This fitting joins a bath mixer to one pipe in the wall and makes up for pipes that are not where they should be.

- Mixer inlets are 150 mm apart; pipes are 135 to 165 mm apart.
- Wall side: female G1/2 fitting, 15 mm deep, mouth 0 to 10 mm behind the tiles.
- Mixer side: a G3/4 union nut covers the first 8 mm. A 24 mm washer with a 16 mm hole seals on the end face, which stands 28 to 36 mm in front of the tiles.
- Behind the nut, a wall cover with a 4.5 mm threaded collar runs on the same G3/4 thread. It must follow the tiles over 7.5 mm with at least one and a half turns still engaged.
- It must stay inside that cover, 63 mm wide within at the tiles and 44 mm wide 13.5 mm in front of them.
- 20 L/min, 10 bar, 80 °C; 26 N m of bending at the wall end.
- The fitter turns it with a spanner.
- Quantity: 60,000 a year.

Each side has to correct 7.5 mm; an offset of 10 mm covers that and leaves some for levelling the two unions. The G3/4 end has 19.5 mm of thread, for nut, collar and travel. The G1/2 end has 16 mm.

The crank is 7.5 mm thick and ends 30 mm from the G3/4 end face. Where that face stands only 28 mm in front of the tiles, the crank leaves the cover and runs 2 mm into the tiles, and it sweeps a 44 mm circle as the fitter turns it. The part as drawn misses that end of the range. A 5.5 mm crank would clear the tiles, but it would narrow the water's way between the bores from 7.3 to 6.8 mm, and a plain plate that thin has only 54% of the bending strength. Moved 2 mm toward the end face instead, the crank would leave the cover's collar only 2 mm of thread at the end of its travel, 1.1 turns. The fitting instructions must ask for at least 30 mm; a wall fitting 10 mm behind the tiles then still holds 9 mm of thread. Whether the mixer can be sold with that limit is for the lead engineer to decide.

The two bores, 18.5 and 15 mm, overlap by 6.75 mm inside the crank. That opening is 63 mm², so 20 L/min passes at 5.3 m/s.

The weakest round section is the relief of the G1/2 thread, 18.4 mm outside and 15 mm inside. 26,000 N mm over 337 mm³ gives 77 MPa. The crank's own stress needs a load test.

Hot forging in brass CW617N gives the offset shape without cutting it from a thick bar. Both ends are then turned, drilled and threaded, each about its own axis. Two flats 22 mm apart take the spanner.

CAD program (OpenSCAD, mm):

```openscad
// Eccentric union. z = 0 is the G3/4 end face, and z runs toward the wall.

$fn = 96;

// ISO 228 G1/2 and G3/4
G12 = [20.96, 1.814];
G34 = [26.44, 1.814];

OFFSET = 10;

// the tail ends in the wall, 19 to 13 behind the tiles as the G3/4 end face stands 30 to 36 in front
ECC_BIG_L = 22.5;
ECC_CRANK_L = 7.5;
ECC_SMALL_L = 19;
ECC_AF = 22;
ECC_BORES = [18.5, 15];
ECC_WALL = 2.3;

ECC_L = ECC_BIG_L + ECC_CRANK_L + ECC_SMALL_L;
ECC_RELIEF = 3;

eps = 0.01;

// A male pipe thread from its end at z = 0, with its relief.
module pipe_end(thread, length) {
    r = thread[0] / 2;
    root = r - 1.3;
    rotate_extrude()
        polygon([
            [0, 0], [root, 0], [r, 1.3], [r, length - ECC_RELIEF],
            [root, length - ECC_RELIEF], [root, length], [0, length]
        ]);
}

// The offset between the eccentric's two threads, with two flats for a spanner.
module crank() {
    r1 = ECC_AF / 2 + 1;
    r2 = ECC_AF / 2 - 0.5;
    translate([0, 0, ECC_BIG_L])
        linear_extrude(ECC_CRANK_L)
            intersection() {
                hull() {
                    circle(r1);
                    translate([0, OFFSET]) circle(r2);
                }
                square([ECC_AF, 2 * ECC_AF], center = true);
            }
}

module small_end() {
    translate([0, OFFSET, ECC_L])
        rotate([0, 180, 0])
            pipe_end(G12, ECC_SMALL_L);
}

module big_bore() {
    translate([0, 0, -eps])
        cylinder(h = ECC_L - ECC_SMALL_L - ECC_WALL + eps, d = ECC_BORES[0]);
}

module small_bore() {
    translate([0, OFFSET, ECC_BIG_L + ECC_WALL])
        cylinder(h = ECC_L - ECC_BIG_L - ECC_WALL + eps, d = ECC_BORES[1]);
}

difference() {
    union() {
        pipe_end(G34, ECC_BIG_L);
        crank();
        small_end();
    }
    big_bore();
    small_bore();
}
```
